Design the short upright that stands between the base rail and the rim rail along the side of a washing line's tank. Both rails are 50 mm wide; taking the base rail's top as datum, the rim rail's underside is 610 mm up. A stay 50 mm wide and 20 high meets the inner face at 432 mm and brings up to 2.5 kN outward from the full tank's wall. The customer's guards hang on an M8 bolt that passes across the line at 543 mm. It is splashed daily; make 30 a year.

The tank's wall sets the load. With 2.5 kN at 432 mm on a 610 mm span, the bending is 2,500 × 432 × 178 / 610 = 315 N·m. A box tube of 50 x 75 x 2 mm, bent across its 50 mm depth, takes that at about 40 MPa, so strength is ample.

The 50 mm side matches the rails and keeps both faces flush. The 75 mm side runs along the line and gives the 50 mm stay a full seat, with room for its weld.

It is sawn square from stainless steel 304 tube and welded at both ends. One 9 mm hole goes through both walls for the guard's bolt. It lies 67 mm below the top, away from the most loaded section.

The model, in build123d:

```python
"""Leg."""

from collections import namedtuple
from build123d import *

X, Y, Z = Vector(1, 0, 0), Vector(0, 1, 0), Vector(0, 0, 1)
CUT = Mode.SUBTRACT
CLEAR = {3: 3.4, 4: 4.5, 5: 5.5, 6: 6.6, 8: 9, 10: 11, 12: 13.5, 16: 17.5}
CORNER_TUBE = (50, 50, 5)  # thick enough to tap
END_TUBE = (50, 30, 2)
BASE_TUBE, RAIL_TUBE, CROSS_TUBE, LIGHT_TUBE, SMALL_TUBE = (50, 100, 3), (50, 75, 2), (50, 50, 2), (40, 40, 2), (30, 30, 2)
TRACK_TUBE, DROP_TUBE, STAND_TUBE, PRONG_TUBE = (60, 40, 4), (80, 60, 1.5), (60, 30, 2), (20, 20, 1.5)
OUTER_Y = 1050
SIDE_Y, INNER_Y = OUTER_Y - 25, OUTER_Y - 50
BED_Z = 290
RIM_Z = 975
BELT_Z = 1075
RAIL_H = RAIL_TUBE[1]
BASE_JOINT_X = 4400
LINK_RAIL_Z = 755
UPPER_BRIDGE_Z = 2067
UPPER_BRIDGE_END, LOWER_BRIDGE_START = 4640, 4560
LEG_BOLT_Z = 833
BATH_PITCH = 50.8
LIFT_PITCH = 15.875
STATION = 8 * BATH_PITCH  # one push of the shuttle; a rack hangs at every second station


class Module(namedtuple("Module", "name entry stations posts legs deck top links brackets guides bearers stays level")):
    """One bath with its frame, lifts and shuttle. entry: x of the first lift; level: height at which packs leave."""

    exit = property(lambda m: m.entry + m.stations * STATION)
    span = property(lambda m: m.stations * STATION)
    middle = property(lambda m: m.entry + m.span / 2)
    inside = property(lambda m: (m.posts[0] + RAIL_H / 2, m.posts[2] - RAIL_H / 2))
    roof = property(lambda m: (m.entry - END_BEAM_OUT - 25, m.posts[2] + RAIL_H / 2))
    rail_z = property(lambda m: m.top - 180)
    rod_top = property(lambda m: m.top - 172)
    shaft_z = property(lambda m: IDLER_Z + m.links * LIFT_PITCH)


WASH = Module("Wash", -30, 9, (52, 1896, 3802), (520, 1358, 2460, 3320), 1710, 2540, 111, (392, 1055, 1690, 2105, 2770, 3415), (650, 1926, 3180), (450, 1926), (520, 1358, 2460, 3320), 1200)
RINSE = Module("Rinse", 4950, 7, (4987, 7190, 7987), (7190,), 1585, 2365, 100, (5450, 6160, 6950, 7480), (650, 1926, 2380), (450, 1400), (5500, 6350, 7190), 1076)
MODULES = (WASH, RINSE)
END_OUT, END_BEAM_OUT = 570, 150  # from a lift's middle to the frame's end, and to its top beam
START_X, END_X = WASH.entry - END_OUT, RINSE.exit + END_OUT
TANK_Y = 797
IDLER_Z = 723
BED_HANGER_L = 305
PRONG_L = 440
PRONG_Y = (200, 560)
COMB_PITCH = 340
TABLE_LEGS = (4050, 4620)
TABLE_T = 2
TABLE_Z = WASH.level - 1 - TABLE_T
BELT_BAR = (6, 66)
SOLE_T = 6
BELT_BAR_TOP = BELT_Z - 3
END_RAIL_Z = BELT_BAR_TOP - BELT_BAR[1] - SOLE_T
HEAD_X = -220
MAST_Y, MAST_H = 750, 250
Cover = namedtuple("Cover", "outline upper lower screws")
FAN_POSTS, FAN_POST_TOP = (4137, 4530), 2520
FAN_COVER = Cover([(3720, 2500), (3750, 2530), (4575, 2530), (4575, 2160), (3900, 2160), (3720, 2315)], slice(0, 3), slice(3, 6), [(3790, 2480), (3790, 2330), *((x, z) for x in FAN_POSTS for z in (2210, 2480))])
STANDS = ((-265, -1215), (-265, -1715))
STAND_TOP = 940
FOOT_BAR = (400, 80, 12)
FOOT_Z = 80
GUTTER_POST_H = 700
DUCT_Z = 2545


def aim(point, way=Z, across=None):
    """A place at a point, with its z along way and its x along across."""
    return Location(Plane(point, across or (Y if abs(way.X) > 0.9 else X), way))


def boss(d, start, end, at=((0, 0),), axis="z", mode=Mode.ADD):
    """Cylinders along an axis; at holds the two other coordinates, in the order x, y, z."""
    mid, way = (start + end) / 2, {"x": X, "y": Y, "z": Z}[axis]
    with Locations(*[aim({"x": (mid, u, v), "y": (u, mid, v), "z": (u, v, mid)}[axis], way) for u, v in at]):
        Cylinder(d / 2, abs(end - start), mode=mode)


def bore(d, start, end, at=((0, 0),), axis="z"):
    boss(d, start, end, at, axis, CUT)


def tube(section, length):
    """Sawn box tube along z, about its middle."""
    w, h, wall = section
    with BuildPart() as part:
        with BuildSketch():
            RectangleRounded(w, h, 2 * wall)
            RectangleRounded(w - 2 * wall, h - 2 * wall, wall, mode=CUT)
        extrude(amount=length / 2, both=True)
    return part.part


TUBES = {  # plain sawn members: section, length
    "Wash base rail": (BASE_TUBE, BASE_JOINT_X - START_X),
    "Rinse base rail": (BASE_TUBE, END_X - BASE_JOINT_X),
    "Sleeper": (BASE_TUBE, 2 * INNER_Y),
    "Tank stiffener": (STAND_TUBE, 2 * TANK_Y - 20),
    "Leg": (RAIL_TUBE, RIM_Z - RAIL_H - BED_Z),
    **{f"{m.name} post": (RAIL_TUBE, m.top - RAIL_H - BED_Z) for m in MODULES},
    **{f"{m.name} side rail": (RAIL_TUBE, m.inside[1] - m.inside[0]) for m in MODULES},
    **{f"{m.name} lower mullion": (RAIL_TUBE, m.deck - RAIL_H - RIM_Z) for m in MODULES},
    **{f"{m.name} upper mullion": (RAIL_TUBE, m.top - RAIL_H - m.deck) for m in MODULES},
    **{f"{m.name} top rail": (RAIL_TUBE, m.roof[1] - m.roof[0]) for m in MODULES},
    "Cross beam": (RAIL_TUBE, 2 * INNER_Y),
    "Bearer": (CROSS_TUBE, 2 * INNER_Y),
    "Link rail": (RAIL_TUBE, RINSE.posts[0] - WASH.posts[2] - RAIL_H),
    "Upper bridge": (RAIL_TUBE, UPPER_BRIDGE_END - WASH.roof[1]),
    "Lower bridge": (RAIL_TUBE, RINSE.posts[0] - RAIL_H / 2 - LOWER_BRIDGE_START),
    "Infeed rail": (END_TUBE, WASH.posts[0] - RAIL_H / 2 - START_X),
    "Outfeed rail": (END_TUBE, END_X - RINSE.roof[1]),
    "Head arm": (RAIL_TUBE, WASH.posts[0] - RAIL_H / 2 - HEAD_X + 30),
    "Head spine": (CROSS_TUBE, 390),
    "Sensor mast": (SMALL_TUBE, MAST_H),
    "Sensor bar": (PRONG_TUBE, 2 * MAST_Y + 200),
    "Table leg": (LIGHT_TUBE, TABLE_Z - LINK_RAIL_Z),
    "Table rail": (SMALL_TUBE, TABLE_LEGS[1] - TABLE_LEGS[0] - 40),
    "Table bearer": (SMALL_TUBE, 2 * SIDE_Y - 40),
    "Slide hanger": (LIGHT_TUBE, BED_HANGER_L),
    "Pusher yoke": (SMALL_TUBE, 2 * PRONG_Y[1] + 40),
    "Pusher prong": (PRONG_TUBE, PRONG_L),
    "Comb spine": (TRACK_TUBE, 2 * COMB_PITCH + CROSS_TUBE[0] - 10),
    "Duct strut": (LIGHT_TUBE, DUCT_Z - WASH.top + RAIL_H),
    "Tall duct strut": (LIGHT_TUBE, DUCT_Z - RINSE.top + RAIL_H),
    **{f"{m.name} cable drop": (DROP_TUBE, DUCT_Z - m.deck + RAIL_H) for m in MODULES},
    "Fan foot": (LIGHT_TUBE, FAN_COVER.outline[3][1] - UPPER_BRIDGE_Z + RAIL_H),
    "Fan post": (RAIL_TUBE, FAN_POST_TOP - UPPER_BRIDGE_Z),
    "Corner leg": (CORNER_TUBE, END_RAIL_Z - END_TUBE[1] - BED_Z),
    "Stand post": (STAND_TUBE, STAND_TOP - FOOT_Z - FOOT_BAR[2]),
    "Stand beam": (RAIL_TUBE, STANDS[0][1] - STANDS[1][1] + 90),
    "Gutter post": (RAIL_TUBE, GUTTER_POST_H),
}
name = "Leg"
d = CLEAR[8]
at = [(0, LEG_BOLT_Z - BED_Z - TUBES["Leg"][1] / 2)]
axis = "x"

with BuildPart() as part:
    add(tube(*TUBES[name]))
    bore(d, -RAIL_H, RAIL_H, at, axis)

result = part.part
```
